A 5.3 kg floor robot runs on two driven wheels and needs tyres that grip wet tile and climb door sills. One part should serve both sides: 600,000 a year.

Measured from the wheel's axis and its outer face:
- The hub's rim is 60 mm in diameter. The tyre may be 18 mm wide, inward from the outer face.
- Running diameter 72 mm.
- A folding lever lies 0.4 mm outside the outer face. Its tooth rests at a radius of 35.9 mm. At that one place a sill's edge must be able to sink below the running surface, across the tyre's full width, and push on the tooth.

Each tyre carries up to 26 N and passes 0.9 N m, which is 25 N at the tread. It meets dust, water and mild detergent.

Grip on wet tile comes first, so I press the tyre in natural rubber and give it lugs. The band is 3.6 mm thick. Its bore is 59.4 mm, so it sits stretched on the 60 mm rim. That centres it but does not hold it: a stretch of 1% in rubber of about 3 N/mm² presses the band on the rim with some 12 N in all. With the wheel's 26 N and a wet friction of 0.5 that holds 19 N, and 0.9 N m is 30 N at the rim. So the tyre is glued to the hub, with its gap at the lever.

The lugs stand in two rows of 9 mm width, at twenty pitches round the tyre and half a pitch apart, so one row bears where the other has a gap. Each lug narrows from about 7.4 mm at the band to 5.4 mm at the tread.

The lever decides the one irregularity. In the outer row one lug is left out, which opens 17 mm of tread. The inner row has its ordinary gap of about 6 mm at the same angle, so a straight sill edge can sink in across both rows and reach the tooth. The tyre is turned on the hub to bring this gap to the lever, on either side of the robot. The mould parts between the rows.

The part in FreeCAD (millimetres):

```python
"""Tyre. Two rows of lugs, half a pitch apart. One lug is left out: there a sill's edge meets the lever's tooth, and drags the lever out.
z runs outward along the wheel's axis, with the outer face at z = 39.5; the lug is left out at +x."""

import FreeCAD as App
import Part
from FreeCAD import Vector

WHEEL_R, HUB_R, TYRE_Z, LUGS = 36, 30, (21.5, 39.5), 20


def ring(inner, outer, start, end):
    base = Vector(0, 0, start)
    return Part.makeCylinder(outer, end - start, base).cut(Part.makeCylinder(inner, end - start, base))


def prism(corners, start, end):
    """A polygon drawn from start to end along z."""
    points = [Vector(x, y, start) for x, y in corners]
    return Part.Face(Part.makePolygon(points + points[:1])).extrude(Vector(0, 0, end - start))


low, top = TYRE_Z
middle = (low + top) / 2
lug = [(WHEEL_R - 3.5, -3.9), (WHEEL_R - 0.1, -2.7), (WHEEL_R - 0.1, 2.7), (WHEEL_R - 3.5, 3.9)]

lugs = []
for row, (start, end) in enumerate(((low, middle), (middle, top))):
    solid = prism(lug, start, end)
    for k in range(row, LUGS):
        angle = (k + (1 - row) / 2) * 360 / LUGS
        lugs.append(solid.rotated(Vector(0, 0, 0), Vector(0, 0, 1), angle))

tyre = ring(HUB_R - 0.3, WHEEL_R - 2.7, low, top).multiFuse(lugs).removeSplitter()

result = tyre
Part.show(result)
```
